Datum: the trigger's pivot; x back, y up, in mm.

- Fingers pull this lever to draw a cord that closes a grabber's jaws. The cord's own tension returns it.
- Pivot: a 3 mm rivet across a trough 10.4 wide, which runs from x = −60 to 17.5 with its roof at y = 14.2. A cord guide fills the trough forward of x = −53.5.
- Cord: 1.5 thick. It comes over the top of a fixed horn, R10, centred at (−62.5, −4.7), and ends in a crimped stop, 4 across and 5 long, with a knot behind it.
- The lever must draw 16.6 of cord in no more than 30° of swing.
- At rest a rib at x = −19.5 stops it from above at y = 5.9.
- The grip's front is 30 behind the pivot at y = −40.
- Finger load: up to 45 N in use, and 100 N in a hard squeeze, 60 below the pivot.
- Wet hands; 200,000 a year.

Drawing 16.6 mm within 30° needs a mean lever of at least 32 mm. I put the cord's bed near the tip of a forward arm, where 27° is enough: 16.6 / 0.47 = 35 mm.

The material is glass-filled nylon (PA6-GF30), injection moulded, since 100 N at 60 mm puts 6 N·m through the knee between blade and arm.

- **Cord:** it lies in a groove of R4.5 under the arm's tip, turns up through a hole and ends in a 3.94 mm seat that holds the stop during assembly.
- **Width:** 10 mm, 0.2 mm clear of the trough on each side.
- **Coring:** channels 3 to 3.6 mm wide keep the walls even. The arm is cored from above and the blade from behind. The blade's channel tapers out toward the root, so there is no sharp step where the bending is highest.

The knee still sees an estimated 53 MPa at 100 N. That is a little high for frequent repeats and needs a test.

The model, in FreeCAD:

```python
"""Trigger."""

from math import radians, sqrt, tan

import FreeCAD as App
import Part
from FreeCAD import Vector

DRAFT, CORE_DRAFT, PLAY, TIGHT = 1.5, 0.6, 0.2, 0.03
REACH = 40  # how far an open hollow runs on past its piece
PIN = 3
PIN_RUN = PIN + PLAY
CORD_HOLE = 2.2
CORD_SLOT = 1.8
STOP_D = 4
STOP_LENGTH = 5
TROUGH_WIDE = 10.4
TRIGGER_ROWS = [(-46, -1.2, -46, 2.4, 4.4), (-38, -2.1, -38, 4.3, 5), (-26, -2.1, -26, 5.6, 5), (-14.5, -2.8, -13, 6, 5), (-7.5, -5, -1, 6, 5),
                (-4, -9.5, 5.7, 1.5, 5), (-2.7, -15, 5.7, -11, 5), (-3.5, -21.5, 4.9, -22, 5), (-6.5, -28.5, 1.9, -30.7, 5),
                (-9.1, -35.5, -1.9, -36.7, 5), (-9.5, -43, -3.1, -43.2, 5), (-9.3, -52, -3.5, -52.6, 5), (-12.2, -61.3, -6.7, -63.2, 5),
                (-17.2, -69.2, -12.6, -72.3, 4.9), (-23.2, -75.8, -20.1, -79, 4)]
TRIGGER_R, BLADE_STEP, CORD_HOLES, GROOVE_Y = 1.4, (-33, 4.75), (-35.5, -27.5), -1.4
BED_AT, BED_R = (-39, 2.5), 4.5  # the floor of the cord's groove round the arm's tip
ARM_CHANNEL = [(-35, 0.4), (-14, -0.1), (-6.5, -2.6), (-1.8, -7.5), (-0.1, -12.5), (0.1, -22), (2.3, -22), (3.5, REACH), (-35.5, REACH)]  # it runs on down into the blade's root
BLADE_CHANNEL = [(8, -18), (-3.3, -31), (-5, -36), (-5.5, -43), (-5.5, -52), (-7.8, -60.5), (-12, -69), (-12, -74), (REACH, -74.5), (REACH, -17.5)]  # it tapers out toward the root
CHANNEL_WIDE, CHANNEL_R, STOP_SEAT = 3, 1, STOP_D - 2 * TIGHT  # the seat holds the stop for assembly; in use the taut cord does


def section(xa, ya, xb, yb, runs):
    """A closed section that stands on the line from a to b. Its upper half is straight runs and corners; a fullness of 0.55 is round."""
    way = Vector(xb - xa, yb - ya, 0).normalize()
    place = lambda u, z: Vector(xa, ya, z) + way * u
    edges = []
    for side in (1, -1):
        for *points, full in runs[::side]:
            a, *corner, b = [place(u, side * z) for u, z in points[::side]]
            if corner:
                curve = Part.BezierCurve()
                curve.setPoles([a, a + (corner[0] - a) * full, b + (corner[0] - b) * full, b])
                edges.append(curve.toShape())
            else:
                edges.append(Part.makeLine(a, b))
    return Part.Wire(edges)


def cornered(points, radius):
    """The runs through the points, with a round at each corner."""
    runs, start = [], points[0]
    for before, corner, after in zip(points, points[1:], points[2:]):
        at = Vector(*corner)
        ends = [tuple(at + (Vector(*p) - at).normalize() * radius)[:2] for p in (before, after)]
        runs += [(start, ends[0], 0), (ends[0], corner, ends[1], 0.55)]
        start = ends[1]
    return [*runs, (start, points[-1], 0)]


def slab(xa, ya, xb, yb, half):
    """Flat faces and round corners, drafted both ways from the parting."""
    width, lean = Vector(xb - xa, yb - ya, 0).Length, half * tan(radians(DRAFT))
    return section(xa, ya, xb, yb, cornered([(0, 0), (lean, half), (width - lean, half), (width, 0)], TRIGGER_R))


def flowing(shape, rows):
    """A loft through the rows, with a section eased in between each two."""
    beyond = lambda a, b, c: [3 * p - 3 * q + r for p, q, r in zip(a, b, c)]
    padded = [beyond(*rows[:3]), *rows, beyond(*rows[:-4:-1])]
    between = [[(9 * (b + c) - a - d) / 16 for a, b, c, d in zip(*padded[k:k + 4])] for k in range(len(rows) - 1)]
    sections = [shape(*row) for pair in zip(rows, between) for row in pair] + [shape(*rows[-1])]
    return Part.makeLoft(sections, True, False, False, 8)


def trigger_form():
    steps = [
        Part.makeBox(2 * REACH, 2 * REACH, 2, Vector(-REACH, BLADE_STEP[0] - 2 * REACH, way * (BLADE_STEP[1] + 1) - 1))
        for way in (1, -1)  # the blade steps in below its root
    ]
    pin = Part.makeCylinder(PIN_RUN / 2, TROUGH_WIDE + 2, Vector(0, 0, -(TROUGH_WIDE + 2) / 2))
    return flowing(slab, TRIGGER_ROWS).cut([*steps, pin])


def channel(outline, floor, out):
    """A hollow of that outline, which widens from the plane at its floor."""
    points = [Vector(x, y, -CHANNEL_WIDE) for x, y in [*outline, outline[0]]]
    hollow = Part.Face(Part.makePolygon(points)).extrude(Vector(0, 0, 2 * CHANNEL_WIDE))
    hollow = hollow.makeFillet(CHANNEL_R, [e for e in hollow.Edges if e.BoundBox.ZLength > CHANNEL_WIDE])

    up = Vector(0, 0, 1)
    along = out.cross(up)
    near = floor - along * (2 * REACH)
    far = near + out * (2 * REACH)
    half = CHANNEL_WIDE / 2
    wide = half + 2 * REACH * tan(radians(CORE_DRAFT))
    corners = [near - up * half, near + up * half, far + up * wide, far - up * wide]
    wedge = Part.Face(Part.makePolygon([*corners, corners[0]])).extrude(along * (4 * REACH))
    return hollow.common(wedge)


def trigger_hollows():
    """The channel in the arm with the seat of the cord's stop; the groove under the arm, which rounds up into the cord's hole
    and runs on to the second hole; the channel in the blade's back."""
    (x, y), (first, second), floor, r = BED_AT, CORD_HOLES, ARM_CHANNEL[0][1], CORD_HOLE / 2
    seat = Part.makeCylinder(STOP_SEAT / 2, STOP_LENGTH + 2, Vector(first, floor, 0), Vector(0, 1, 0))
    cord_hole = Part.makeCone(
        CORD_SLOT / 2, CORD_SLOT / 2 + 3 * tan(radians(CORE_DRAFT)), 3,
        Vector(second, GROOVE_Y, 0), Vector(0, 1, 0),
    )
    arm = channel(ARM_CHANNEL, Vector(0, -23, 0), Vector(0, 1, 0)).fuse([seat, cord_hole])

    bed = Part.Arc(
        Vector(x - BED_R, y, -r),
        Vector(x - BED_R / sqrt(2), y - BED_R / sqrt(2), -r),
        Vector(x, y - BED_R, -r),
    )
    rise = floor - (y - BED_R)  # the radius of the round up into the cord's hole
    bend = Part.Arc(
        Vector(x, y - BED_R, -r),
        Vector(x + rise / sqrt(2), floor - rise / sqrt(2), -r),
        Vector(first - r, floor, -r),
    )
    rest = Part.makePolygon([Vector(px, py, -r) for px, py in [
        (first - r, floor),
        (first + r, floor),
        (first + r, GROOVE_Y),
        (second + r, GROOVE_Y),
        (second + 2 * r, -REACH),
        (x - 2 * BED_R, -REACH),
        (x - 2 * BED_R, y + 3),
        (x - BED_R, y + 3),
        (x - BED_R, y),
    ]])
    groove = Part.Face(Part.Wire([bed.toShape(), bend.toShape(), *rest.Edges])).extrude(Vector(0, 0, 2 * r))

    blade = channel(BLADE_CHANNEL, Vector(-10, 0, 0), Vector(1, 0, 0))
    return arm, groove, blade


trigger = trigger_form()
for hollow in trigger_hollows():
    trigger = trigger.cut(hollow)

result = trigger
Part.show(result)
```
